- Closes the open slot of an aluminium rail, so that paper dust and glue don't collect in it.
- The rail is 510 mm long between two legs, and the strip covers all of it.
- Slot, measured from the rail's face: mouth 8.2 mm wide through lips 4.3 mm thick; behind them it is 20 mm wide, and 11 mm deep in all.
- On one rail a table sheet begins 12 mm from the slot's centre line.
- On some rails a bolt sits in the slot at mid-length: its access hole in the rail's face is 15 mm wide, and its head ends 6.6 mm below the face.
- It must go in and come out by hand, without tools, since users move fittings.
- No load but wiping.
- Yearly need: 200.

A constant section that must spring suits extruded PVC, sawn to 510 mm.

The cap is 16 mm wide and 1 mm thick, so it laps each lip by 3.9 mm and ends 4 mm short of the table sheet. Two legs 1 mm thick go down through the mouth and fill its 8.2 mm width. Right behind the lips they widen at 45 degrees, from 8.2 mm at 4.3 mm depth to 9.0 mm at 4.7 mm, and catch by 0.4 mm a side.

Their tips taper to 7.8 mm to find the slot. Pushed in or pulled out, each leg bends by 0.4 mm over 4.7 mm, a strain of about 3 x 1 x 0.4 / (2 x 4.7²) = 2.7%, which is brief and lets the strip be used again. At 6 mm depth the legs stay clear of the slot's floor, and pass the bolt heads by 0.6 mm.

The catches' upper faces slope because square ones would lock behind the lips. With friction of about 0.3, a pull of (1 + 0.3) / (1 - 0.3) = 1.9 times the legs' bending force draws them in again. Lifted at one end, the strip gives way a short length at a time, so it comes out by hand. The cap's width comes from the bolts' access holes: it covers their 15 mm with 0.5 mm to spare on each side, where a 12 mm cap would leave up to 1.5 mm open and let dust in.

The model, in build123d:

```python
"""Slot strip 510."""

from build123d import *

SLOT_LIP = 4.3


def prism(points, z0, z1, mode=Mode.ADD, plane=Plane.XY, r=0):
    with BuildSketch(plane.offset(z0)) as outline:
        Polygon(*points, align=None)
        if r:
            fillet(outline.vertices(), r)
    extrude(outline.sketch, z1 - z0, dir=plane.z_dir, mode=mode)


# the catches slope at 45 degrees behind the lips, so that the strip comes out by hand
STRIP_SECTION = [(8, 1), (8, 0), (4.1, 0), (4.1, -SLOT_LIP), (4.5, -SLOT_LIP - 0.4), (3.9, -6), (3.1, -6), (3.1, 0)]
STRIP_SECTION += [(-x, y) for x, y in reversed(STRIP_SECTION)]
length = 510

with BuildPart() as p:
    prism(STRIP_SECTION, 0, length)

result = p.part
```
